A belt runs inside the outer link of a wafer robot's arm, and its dust must stay in there, because the blade with the wafer turns just 0.5 mm above the link's top. The link offers a rebate 2 mm deep, with a radius of 16 mm about the elbow (x 0) and 30 mm about the wrist (x 64), and M2.5 threads at (36, 12) and (40, -18). Two things come up through the closing part: the wrist's turning hub, 28 mm across, at x 64, and the 14 mm head of a belt tensioner at (26, -6), which is turned about its own centre with the link shut. It carries no load, and 60 are made a year.

With only 0.5 mm under the blade, nothing may stand proud. A flat 2 mm sheet fills the rebate exactly, and two countersunk M2.5 screws lie flush; their heads need 1.55 mm of that thickness.

Its edge is 0.15 mm inside the rebate all round, so it drops in without fitting. The wrist's hub turns in a 29 mm hole: a gap of 0.5 mm holds dust back without rubbing. The tensioner's head gets a 14.5 mm window, close because the head turns about its own centre and never moves sideways.

Laser-cut 5052 gives this outline without a tool; the countersinks follow in a drilling jig. The sheet is nickel-plated.

CAD program (OpenSCAD, mm):

```openscad
// Outer lid.

$fn = 96;

SCREW = 2.5;
CLEARANCE = 2.9;  // hole for an M2.5 screw
SUNK_HEAD = 2.24;
LINK = 64;  // between the joints of each link
LID_PLAY = 0.15;
OUTER_R = [17, 31];
OUTER_RIM = 1;
OUTER_LID_T = 2;
OUTER_LID_SCREWS = [[36, 12], [40, -18]];
IDLER_SPOT = [38, 6];
IDLER_WINDOW = 14.5;
WRIST_HUB_D = 28;
FAR_JOINT = [LINK, 0];
OUTER_IDLER_SPOT = [LINK - IDLER_SPOT[0], -IDLER_SPOT[1]];
eps = 0.01;

// Through holes in a plate that stands on z = 0.
module holes(places, d, depth) {
    for (p = places)
        translate([p[0], p[1], -eps])
            cylinder(d = d, h = depth + 2 * eps);
}

// Through holes with 90 degree countersinks in the top face.
module countersunk(places, m, depth) {
    sink = (SUNK_HEAD - 1) * m / 2;
    holes(places, CLEARANCE, depth);
    for (p = places)
        translate([p[0], p[1], depth - sink])
            cylinder(r1 = m / 2, r2 = SUNK_HEAD * m / 2 + eps, h = sink + eps);
}

// Two circles, a link's length apart, and the tangents between them.
module link_outline(radii, inset = 0) {
    hull() {
        circle(r = radii[0] - inset);
        translate([LINK, 0])
            circle(r = radii[1] - inset);
    }
}

difference() {
    linear_extrude(height = OUTER_LID_T)
        link_outline(OUTER_R, OUTER_RIM + LID_PLAY);
    holes([FAR_JOINT], WRIST_HUB_D + 1, OUTER_LID_T);
    holes([OUTER_IDLER_SPOT], IDLER_WINDOW, OUTER_LID_T);
    countersunk(OUTER_LID_SCREWS, SCREW, OUTER_LID_T);
}
```
